Please design the lid of an oil-filled power box on the keel of an underwater vehicle. Datum: the middle of the box; z runs aft, and places across count positive to starboard.

The box is 1586 × 96. Its O-ring runs 35.5 each side of the centreline. M5 threads lie 41 off centre at z = 0, ±290, ±455 and ±620. Frames under the box take longer M5 screws on the same lines at z = ±115.5 and ±768.5.

Four battery packs of 16 kg stand 6 above the lid, centred at z = ±197.5 and ±592.5. Each needs two M8 guide pins 170 either side of its centre, and a socket 125 aft of it. The socket has a sealing body for a 24 bore and M3 flange screws at 20 and −24 across.

Three fuses and a diode hang underneath, each on one M3 screw, at (across, z) = (21, −540), (±21, 700) and (−21, 640). An M8 fill valve and an M12 × 1.5 bleed plug are needed: the box is evacuated at the plug, then filled at the valve. Oil may reach 0.5 bar above the sea outside. Quantity: 12 a year.

In the water, oil balances the depth, so the lid sees only 0.5 bar: 0.05 × 1561 × 71 = 5.5 kN, or about 250 N on each of 22 screws. A flat plate does this. While the box is evacuated, 1 bar presses the lid inward, and bends it with 0.1 × 71² / 8 / (10² / 6) = 4 MPa, which is little. I cut it from 10 mm 6061, drill it in a jig and hard anodise it. The threads and countersinks are masked, so that the screws join the lid to the vehicle's zinc anodes.

Thickness comes from the threads. The guide pins get 10 mm of M8. The M3 holes for socket flanges and fuses are 6 deep and stay blind, so they can't leak. The guide pin threads go right through, and each pin needs a seal ring under its collar.

The fastener lines lie outside the O-ring, with no gap along the lid over 175 mm. All heads are countersunk, which keeps the 6 mm under the packs free. The four socket holes are reamed to 24, as their O-rings seal in them. A sharp top edge would cut the O-rings as the sockets are pushed in, so each hole has a smooth lead-in at the top, 2 deep and opening to 25.4. The O-ring seals in the 8 mm of bore below it. The fill thread is at z = −395 and the bleed thread near the aft end, at z = 765.

The part in FreeCAD (millimetres):

```python
"""Junction lid. x runs to starboard, y up from the lid's underside, and z aft from the middle of the box."""

import FreeCAD as App
import Part
from FreeCAD import Vector

JOINTS = (365, 1610, 3400)
BATTERY_MID = (JOINTS[1] + JOINTS[2]) / 2
BATTERY_FRAMES = [BATTERY_MID + s for s in (-768.5, -115.5, 115.5, 768.5)]
GUIDE_Z = 170
PLUG_Z = 125
PACKS = [(k - 1.5) * 395 for k in range(4)]  # from the middle of the box
BOX_L = 1586
BOX_W = 96
BOX_LID = 10
SOCKET_D = 24
SOCKET_LEAD = (25.4, 2)  # diameter and depth of the lead-in that saves a socket's O-ring from a sharp edge
BOX_FILL, BOX_BLEED = (-22, -395), (22, 765)
FLANGE_XS = (20, -24)  # screws of a battery plug or socket: unequal, so it fits one way only
FUSES_AT, DIODE_AT = {"fore": (21, -540), "aft": (21, 700), "shore": (-21, 700)}, (-21, 640)
X = Vector(1, 0, 0)
Y = Vector(0, 1, 0)
PITCH = {3: 0.5, 4: 0.7, 5: 0.8, 6: 1, 8: 1.25, 10: 1.5, 12: 1.5, 14: 1.5, 16: 1.5, 20: 1.5, 24: 1.5}
CLEAR = {3: 3.4, 4: 4.5, 5: 5.5, 6: 6.6, 8: 9}
SUNK_HEAD = 2.24  # ISO 10642


class Bore:
    """A hole from its mouth into the metal. kind: drill, ream or tap; sink: a countersink's diameter."""

    def __init__(self, at, way, d, depth, kind="drill", through=True, sink=0):
        self.at = at
        self.way = way
        self.d = d
        self.depth = depth
        self.kind = kind
        self.through = through
        self.sink = sink

    @property
    def core(self):
        return round(self.d - PITCH[self.d] + 0.01, 1) if self.kind == "tap" else self.d

    @property
    def drilled(self):
        return self.depth + (2 * PITCH[self.d] if self.kind == "tap" and not self.through else 0)


def plain(points, way, d, depth, kind="drill", through=True, sink=0):
    return [Bore(Vector(p), way, d, depth, kind, through, sink) for p in points]


def tapped(points, way, size, depth, through=False):
    return plain(points, way, size, depth, "tap", through)


def clearance(points, way, size, depth, sunk=False):
    return plain(points, way, CLEAR[size], depth, sink=round(SUNK_HEAD * size + 0.4, 1) if sunk else 0)


def bore_tool(hole):
    r, core, lead = hole.d / 2, hole.core / 2, 1
    start = hole.at - hole.way * lead
    tool = Part.makeCylinder(r, lead + hole.depth + lead * hole.through, start, hole.way)
    if hole.sink:
        wide = hole.sink / 2 + lead
        tool = tool.fuse(Part.makeCone(wide, 0, wide, start, hole.way))
    if not hole.through:
        tool = tool.fuse(Part.makeCylinder(core, hole.drilled, hole.at, hole.way))
        tool = tool.fuse(Part.makeCone(core, 0, 0.6 * core, hole.at + hole.way * hole.drilled, hole.way))
    return tool


def both(*values):
    return [side * v for v in values for side in (1, -1)]


BOX_SCREW_XS = both(BOX_W / 2 - 7)
BOX_SCREW_PLACES = [(x, z) for x in BOX_SCREW_XS for z in (0, *both(290, 455, 620))]
BOX_BOLT_PLACES = [(x, s - BATTERY_MID) for x in BOX_SCREW_XS for s in BATTERY_FRAMES]
BOX_SCREWS, BOX_BOLTS = (clearance([(x, BOX_LID, z) for x, z in places], -Y, 5, BOX_LID, sunk=True) for places in (BOX_SCREW_PLACES, BOX_BOLT_PLACES))
SOCKET_HOLES = plain([(0, BOX_LID, z + PLUG_Z) for z in PACKS], -Y, SOCKET_D, BOX_LID, "ream")
BOX_LID_TAPS = tapped([h.at + X * x for h in SOCKET_HOLES for x in FLANGE_XS], -Y, 3, 6) + tapped([(x, 0, z) for x, z in (*FUSES_AT.values(), DIODE_AT)], Y, 3, 6)
GUIDE_HOLES = tapped([(0, BOX_LID, z + g) for z in PACKS for g in both(GUIDE_Z)], -Y, 8, BOX_LID, True)
BOX_FILL_PORT, BOX_BLEED_PORT = (tapped([(x, BOX_LID, z)], -Y, size, BOX_LID, True) for (x, z), size in ((BOX_FILL, 8), (BOX_BLEED, 12)))
JUNCTION_LID_HOLES = BOX_SCREWS + BOX_BOLTS + SOCKET_HOLES + BOX_LID_TAPS + GUIDE_HOLES + BOX_FILL_PORT + BOX_BLEED_PORT

piece = Part.makeBox(BOX_W, BOX_LID, BOX_L, Vector(-BOX_W / 2, 0, -BOX_L / 2))
piece = piece.makeFillet(6, [e for e in piece.Edges if abs(e.Length - BOX_LID) < 1e-6])
piece = piece.cut([bore_tool(hole) for hole in JUNCTION_LID_HOLES])
for hole in SOCKET_HOLES:
    piece = piece.cut(Part.makeCone(SOCKET_LEAD[0] / 2, SOCKET_D / 2, SOCKET_LEAD[1], hole.at, hole.way))

result = piece.removeSplitter()
Part.show(result)
```
